- Inner length of a wing pole on a towed platform. It carries a float and links a hinge to a thinner pole.
- Datum: the hinge's shoulder, against which the pole butts.
- Hinge spigot: aluminium, 38.2 mm across, 80 mm long, with a level 4.76 mm pin at 25 mm.
- Thinner pole: 38.1 mm aluminium tube, inside from 622 mm outward, with a level 4.76 mm pin at 662.
- Float: 46 mm tunnel, from 570 to 754 mm. Clamp rings 16 mm wide, with 44.5 mm bore, hold it on both sides.
- Worst bending, in a 2 g lift: 540 N m at the datum, falling to 290 N m at the outer end. The wing's weight acts downward.
- Awash in the sea; trapped water must run out. 20 a year.

Drawn 6061-T6 tube, 44.45 × 3 mm, suits all the neighbours as it comes. Its 38.45 mm bore takes the spigot and the thinner tube with 0.25 and 0.35 mm of play, and its outside passes the float's tunnel. It is sawn, drilled and anodised.

The length is 774 mm, which ends the pole just past the outer clamp ring and gives the thinner tube 152 mm of support.

Both pin holes run level, on the neutral axis of the wing's weight. A spigot or a tube end inside would dam water, so a 6 mm drain is centred 8 mm from each, at 88 and 614 mm. They are underneath, where the metal is in compression during a lift.

The first drain is the weak point: about 510 N m on a net 3,290 mm³ gives 155 MPa, against a yield near 240 MPa.

CAD program (CadQuery, mm):

```python
"""Inner pole."""

import cadquery as cq

FLOAT_PITCH = 1000
FLOAT_X = tuple((k + 0.5) * FLOAT_PITCH for k in range(4))
HINGE_X = 710
POLE_D = 44.45
POLE_WALL = 3
SPRING_PIN_D = 4.763
SPRING_PIN_AT = 25
DRAIN_D, DRAIN_OFF = 6, 8  # the poles flood, and drain underneath, beside each spigot and tube end that would dam the water
TONGUE_SHOULDER = 128
TONGUE_SPIGOT_L = 80
INNER_POLE_X = (HINGE_X + TONGUE_SHOULDER, 1612)
SPLICE_X = (1460, 2450)


def cross_holes(heights, d, across=80):
    return cq.Workplane("XZ").pushPoints([(0, z) for z in heights]).circle(d / 2).extrude(across / 2, both=True)


def round_tube(d, wall, length):
    return cq.Workplane("XY").circle(d / 2).circle(d / 2 - wall).extrude(length)


INNER_POLE_L = INNER_POLE_X[1] - INNER_POLE_X[0]
SPLICE_PIN_X = FLOAT_X[1]
INNER_DRAINS = (TONGUE_SPIGOT_L + DRAIN_OFF, SPLICE_X[0] - DRAIN_OFF - INNER_POLE_X[0])


def drains(heights):
    """In the underside of a pole, whose x points up."""
    return cq.Workplane("YZ").pushPoints([(0, z) for z in heights]).circle(DRAIN_D / 2).extrude(-POLE_D)


pole = (
    round_tube(POLE_D, POLE_WALL, INNER_POLE_L)
    .cut(cross_holes([SPRING_PIN_AT, SPLICE_PIN_X - INNER_POLE_X[0]], SPRING_PIN_D))
    .cut(drains(INNER_DRAINS))
)

result = pole
```
